The last axis of a robot arm needs a shaft from its gear down to the tool flange, passing up to 30 Nm. Distances run downward from the gear's output face: the output is 31 mm across with six M4 threads on a 23 mm circle; at 24 mm a 4 mm pin stands 13.5 mm out of the shaft, on the key's side, as a flag for a sensor; and from 37 to 55 mm the tool flange sits on a 1:10 taper, 15 mm at its wide end, pulled up by an M6 screw from below and set to its angle by a 4 × 4 × 14 key. The flange comes off for service and must go back true. Twelve a year, in a dry and greased housing.

A taper centres without play and comes apart again, so it carries the torque, and the key only sets the angle. With friction at 0.15, 30 Nm needs 5.7 kN of pull from the M6 screw, which can give about 10.

The shaft is turned from 42CrMo4, because the taper is drawn up and released many times. The stem stays 15 mm down to the taper. Its weakest place is the cross hole for the flag: about 58 N/mm² of nominal shear at 30 Nm, which leaves this steel room for the stress peak at the hole's edge.

At the top a 35 mm flange fits over the gear's output with a recess 2 mm deep, and leaves 6 mm under the M4 heads. The stem clears those heads by 0.5 mm.

The keyseat is milled and the flag's hole reamed in one set-up, so the home signal agrees with the tool's angle.

The model, in FreeCAD:

```python
"""Spindle. z runs upward from the flag's axis; the gear's output face, from which the brief measures down, lies at z = 24."""

import math
import FreeCAD as App
import Part
from FreeCAD import Vector

LEAD = 0.5  # lead-in chamfer of bores, spigots and shaft ends
UNDER = 0.02  # comes off the hole for a standard pin or a bearing that is pressed in
PITCH = {2.5: 0.45, 3: 0.5, 4: 0.7, 5: 0.8, 6: 1, 8: 1.25}
CLEARANCE = {2.5: 2.9, 3: 3.4, 4: 4.5, 5: 5.5, 6: 6.6, 8: 9}
DRILL_POINT = 140
LOCATING_DEPTH = 2  # of the recess by which a link sits on its gear's output
TILT_Z = (-34, 46)
SPINDLE_D, SPINDLE_FLANGE, KEY = 15, (35, 6), (4, 14)  # parallel key DIN 6885 A 4 x 4 x 14
TAPER_Z = (-31, -13)
TAPER = 0.1
FLAG_D = 4
ADAPTER_T = 15


class GEAR_14:
    """Strain wave gear; z = 0 is the face on the adapter, the output face lies at -length."""
    flange_t = 7
    length = 29
    output = 31
    output_circle = 23
    output_screws = 6
    output_screw = 4


TOOL_MOTOR_FACE = TILT_Z[1] + GEAR_14.flange_t + ADAPTER_T
TOOL_OUTPUT = TOOL_MOTOR_FACE - ADAPTER_T - GEAR_14.length


def polar(radius, angle):
    return radius * math.cos(math.radians(angle)), radius * math.sin(math.radians(angle))


def turned(points, axis):
    """Revolves a closed section about an axis through the origin."""
    return Part.Face(Part.makePolygon(points + points[:1])).revolve(Vector(0, 0, 0), axis, 360)


def bolt_circle(diameter, count, start=0):
    return [polar(diameter / 2, start + 360 * k / count) for k in range(count)]


TAPER_END = SPINDLE_D - TAPER * (TAPER_Z[1] - TAPER_Z[0])
SPINDLE_TOP = TOOL_OUTPUT + LOCATING_DEPTH
KEY_Z, KEY_FLOOR = sum(TAPER_Z) / 2, 4.5


def spindle_body():
    end_r, shaft_r = TAPER_END / 2, SPINDLE_D / 2
    flange_r, recess_r = SPINDLE_FLANGE[0] / 2, GEAR_14.output / 2
    flange_z = TOOL_OUTPUT - SPINDLE_FLANGE[1]
    # the lead-in is measured along the taper
    along = Vector(shaft_r - end_r, 0, TAPER_Z[1] - TAPER_Z[0]).normalize()
    return turned([
        Vector(0, 0, TAPER_Z[0]),
        Vector(end_r - LEAD, 0, TAPER_Z[0]),
        Vector(end_r, 0, TAPER_Z[0]) + along * LEAD,
        Vector(shaft_r, 0, TAPER_Z[1]),
        Vector(shaft_r, 0, flange_z),
        Vector(flange_r - LEAD, 0, flange_z),
        Vector(flange_r, 0, flange_z + LEAD),
        Vector(flange_r, 0, SPINDLE_TOP - LEAD),
        Vector(flange_r - LEAD, 0, SPINDLE_TOP),
        Vector(recess_r + LEAD, 0, SPINDLE_TOP),
        Vector(recess_r, 0, SPINDLE_TOP - LEAD),
        Vector(recess_r, 0, TOOL_OUTPUT),
        Vector(0, 0, TOOL_OUTPUT),
    ], Vector(0, 0, 1))


def key_outline(width=KEY[0] - UNDER):
    """The keyseat is P9."""
    r = width / 2
    low = KEY_Z - (KEY[1] - KEY[0]) / 2
    high = KEY_Z + (KEY[1] - KEY[0]) / 2
    a, b = Vector(-r, KEY_FLOOR, low), Vector(r, KEY_FLOOR, low)
    c, d = Vector(r, KEY_FLOOR, high), Vector(-r, KEY_FLOOR, high)
    return Part.Face(Part.Wire([
        Part.Arc(a, Vector(0, KEY_FLOOR, low - r), b).toShape(),
        Part.LineSegment(b, c).toShape(),
        Part.Arc(c, Vector(0, KEY_FLOOR, high + r), d).toShape(),
        Part.LineSegment(d, a).toShape(),
    ]))


def gear_holes():
    return [Part.makeCylinder(CLEARANCE[GEAR_14.output_screw] / 2, SPINDLE_FLANGE[1],
                              Vector(x, y, TOOL_OUTPUT - SPINDLE_FLANGE[1]))
            for x, y in bolt_circle(GEAR_14.output_circle, GEAR_14.output_screws)]


def end_hole(screw=6, depth=14):
    """Tapped hole in the spindle's lower end, with the drill that goes first."""
    r, pilot_r = screw / 2, (screw - PITCH[screw]) / 2
    thread_z = TAPER_Z[0] + depth
    drill_z = thread_z + 3 * PITCH[screw]
    point = pilot_r / math.tan(math.radians(DRILL_POINT / 2))
    return turned([
        Vector(0, 0, TAPER_Z[0]),
        Vector(r, 0, TAPER_Z[0]),
        Vector(r, 0, thread_z),
        Vector(pilot_r, 0, thread_z),
        Vector(pilot_r, 0, drill_z),
        Vector(0, 0, drill_z + point),
    ], Vector(0, 0, 1))


def flag_hole():
    """Reamed hole right through along y, with its lead-in on the +y side."""
    r = (FLAG_D - UNDER) / 2
    return turned([
        Vector(0, -SPINDLE_D, 0),
        Vector(r, -SPINDLE_D, 0),
        Vector(r, SPINDLE_D / 2 - LEAD, 0),
        Vector(r + 2 * LEAD, SPINDLE_D / 2 + LEAD, 0),
        Vector(0, SPINDLE_D / 2 + LEAD, 0),
    ], Vector(0, 1, 0))


spindle = spindle_body()
spindle = spindle.cut(key_outline().extrude(Vector(0, SPINDLE_D - KEY_FLOOR, 0)))
for hole in gear_holes() + [end_hole(), flag_hole()]:
    spindle = spindle.cut(hole)

result = spindle
Part.show(result)
```
